One block must join two carbon dioxide canisters, a regulator and their fittings, worn at the waist. Zero is the regulator's upright axis at the block's foot; x is forward.

- Canisters: M12 × 1 necks, 9.2 mm long, at y ±21, z 16.5; shoulders at x 15 (y −21) and x 11.5 (y 21). Each has a seal 1.2 mm and a 7 × 1.5 filter behind it, and an M4 screw from below to lock it.
- Regulator: M10 × 1 plug from below, with a 15 mm head; 7 mm seat, its top at z 18.7; 12 mm piston, z 22.5 to 27.5, dropping 0.6 mm; M14 × 1 screw flush with the top at z 39.
- M5 ports: filling valve and burst disc on the high-pressure side, outlet at x 15, z 21.2.
- Leather carrier: two M3 screws at x 2.5, y ±12.

High pressure is 5.9 MPa; the disc bursts at 20. Fifty a year.

Every pipe joint at 5.9 MPa is a chance to leak, so all passages are drilled in one milled block of 6061-T6, 61 × 24.5 × 39 mm. Its front steps back 3.5 mm to meet the second canister's shoulder.

A 3 mm gallery runs from end to end, 3 mm behind the regulator's axis. It links both canisters with the chamber under the seat, and its own mouths take the filling valve and the burst disc, so no drilling needs a blind plug.

The regulator's bores come in from above and below on one axis. The outlet opens into an 8 mm well under the piston, and the well's rim is where the piston lands.

The thinnest wall at high pressure is the 1 mm web above the regulator's seat. At the burst disc's 20 MPa it sees about 0.75 × 20 × 3.5² = 184 MPa in bending, below the 270 MPa or so at which this alloy yields. Black anodising protects the outside from sweat.

The model, in FreeCAD:

```python
"""Manifold. Here the regulator's axis stands at x = -12.5, so every x is 12.5 less than in the brief; y and z are the same."""

import FreeCAD as App
import Part
from FreeCAD import Vector

PRESS = 0.02
CANISTER_D = 33
CANISTER_Y = 21
MANIFOLD_BACK, MANIFOLD_FRONT, MANIFOLD_HALF, MANIFOLD_H = -22, (2.5, -1), 30.5, 39
CANISTER_THREAD, CANISTER_NECK, SEAL_GAP = 12, 9.2, 1.2  # M12 x 1
GALLERY_X, GALLERY_Z, REGULATOR_X, OUTLET_Z = -15.5, 14, -12.5, 21.2
SEAT_D = 7
SEAT_Z = (15.7, 18.7)
PLUG_D = 10
PLUG_HEAD_D = 15
PLUG_HEAD = 2.5
PLUG_LENGTH = 11
PLUG_SEAL = 1.15
REGULATOR_D, REGULATOR_Z, BALL_LIFT = 12, (22.5, 27.5), 0.6
WELL_D, WELL_Z = 8, 19.7  # the piston lands on the rim of this well, with the orifice wide open
ADJUSTER_D = 14
ADJUSTER_LENGTH = 8.6
CARRIER_SCREWS = [(-10, -12), (-10, 12)]
DRILL_POINT = 0.3  # height of a 118 degree point, in diameters
UP = (0, 0, 1)
DOWN = (0, 0, -1)
BACKWARD = (-1, 0, 0)


def bore(at, along, d, depth, kind="drill", deep=0, pitch=0):
    """A hole of kind drill, flat (flat bottom), bored (flat and finished) or tap. deep: drilled depth under a tap."""
    pilot = d - pitch
    end = max(depth, deep)
    corners = [(0, 0), (d / 2, 0), (d / 2, depth)]
    if deep > depth:
        corners += [(pilot / 2, depth), (pilot / 2, deep)]
    if kind == "drill" or deep:
        corners.append((0, end + DRILL_POINT * pilot))
    else:
        corners.append((0, end))
    points = [Vector(r, 0, z) for r, z in corners]
    profile = Part.Face(Part.makePolygon(points + points[:1]))
    hole = profile.revolve(Vector(0, 0, 0), Vector(0, 0, 1), 360)
    hole.Placement = App.Placement(Vector(*at), App.Rotation(Vector(0, 0, 1), Vector(*along)))
    return hole


def slab(points, height):
    """Extrudes an outline through (x, y) corners; the third number rounds that corner."""
    corners = [Vector(x, y, 0) for x, y, radius in points]
    solid = Part.Face(Part.makePolygon(corners + corners[:1])).extrude(Vector(0, 0, height))
    for x, y, radius in points:
        middle = Vector(x, y, height / 2)
        edges = [e for e in solid.Edges if e.CenterOfMass.distanceToPoint(middle) < 1e-4]
        solid = solid.makeFillet(radius, edges)
    return solid


def drill(solid, *bores):
    for b in bores:
        solid = solid.cut(b).removeSplitter()
    return solid


CANISTER_Z = CANISTER_D / 2
CANISTER_SEATS = [(x, side * CANISTER_Y, CANISTER_Z) for x, side in zip(MANIFOLD_FRONT, (-1, 1))]
CANISTER_DEPTH = CANISTER_NECK + SEAL_GAP
CANISTER_LOCKS = [(x - 4, y, z - CANISTER_THREAD / 2) for x, y, z in CANISTER_SEATS]  # set screws under the carrier bear on the necks
FILTER_D, FILTER_T = 7, 1.5
MANIFOLD = [(MANIFOLD_BACK, -MANIFOLD_HALF, 1.5), (MANIFOLD_FRONT[0], -MANIFOLD_HALF, 1.5), (MANIFOLD_FRONT[0], 6, 6), (MANIFOLD_FRONT[1], 10, 6),
            (MANIFOLD_FRONT[1], MANIFOLD_HALF, 1.5), (MANIFOLD_BACK, MANIFOLD_HALF, 1.5)]

MANIFOLD_FACE = []
for at in CANISTER_SEATS:
    MANIFOLD_FACE += [bore(at, BACKWARD, CANISTER_THREAD - 1, CANISTER_DEPTH, "flat"),
                      bore(at, BACKWARD, CANISTER_THREAD, CANISTER_DEPTH - 1.6, "tap", 0, 1),
                      bore(at, BACKWARD, FILTER_D - PRESS, CANISTER_DEPTH + FILTER_T, "bored"),
                      bore(at, BACKWARD, 4, at[0] - GALLERY_X + 1)]
MANIFOLD_FACE += [bore((MANIFOLD_FRONT[0], 0, OUTLET_Z), BACKWARD, 5, 4.3, "tap", 5.6, 0.8),
                  bore((MANIFOLD_FRONT[0], 0, OUTLET_Z), BACKWARD, 2.9, 12)]

MANIFOLD_ENDS = []
for side in (1, -1):
    at = (GALLERY_X, side * MANIFOLD_HALF, GALLERY_Z)
    MANIFOLD_ENDS += [bore(at, (0, -side, 0), 5, 4.3, "tap", 5.6, 0.8),
                      bore(at, (0, -side, 0), 3, MANIFOLD_HALF)]

MANIFOLD_TOP = [bore((REGULATOR_X, 0, MANIFOLD_H), DOWN, REGULATOR_D, MANIFOLD_H - REGULATOR_Z[0] + BALL_LIFT, "bored"),
                bore((REGULATOR_X, 0, MANIFOLD_H), DOWN, ADJUSTER_D, ADJUSTER_LENGTH - 1.2, "tap", ADJUSTER_LENGTH + 0.4, 1),
                bore((REGULATOR_X, 0, MANIFOLD_H), DOWN, WELL_D, MANIFOLD_H - WELL_Z, "flat")]

MANIFOLD_FOOT = [bore((REGULATOR_X, 0, 0), UP, PLUG_D, PLUG_LENGTH + 1, "tap", 0, 1),
                 bore((REGULATOR_X, 0, 0), UP, PLUG_HEAD_D + 0.5, PLUG_HEAD, "flat"),
                 bore((REGULATOR_X, 0, 0), UP, PLUG_D + 3, PLUG_HEAD + PLUG_SEAL, "flat"),
                 bore((REGULATOR_X, 0, 0), UP, PLUG_D - 1, SEAT_Z[0], "flat"),
                 bore((REGULATOR_X, 0, 0), UP, SEAT_D, SEAT_Z[1], "bored"),
                 bore((REGULATOR_X, 0, SEAT_Z[1]), UP, 2.5, WELL_Z - SEAT_Z[1] + 0.5),
                 *[bore((x, y, 0), UP, 3, 5, "tap", 7, 0.5) for x, y in CARRIER_SCREWS],
                 *[bore((x, y, 0), UP, 4, z + 2, "tap", z + 3.5, 0.7) for x, y, z in CANISTER_LOCKS]]

manifold = slab(MANIFOLD, MANIFOLD_H)
manifold = drill(manifold, *MANIFOLD_FACE, *MANIFOLD_ENDS, *MANIFOLD_TOP, *MANIFOLD_FOOT)

result = manifold
Part.show(result)
```
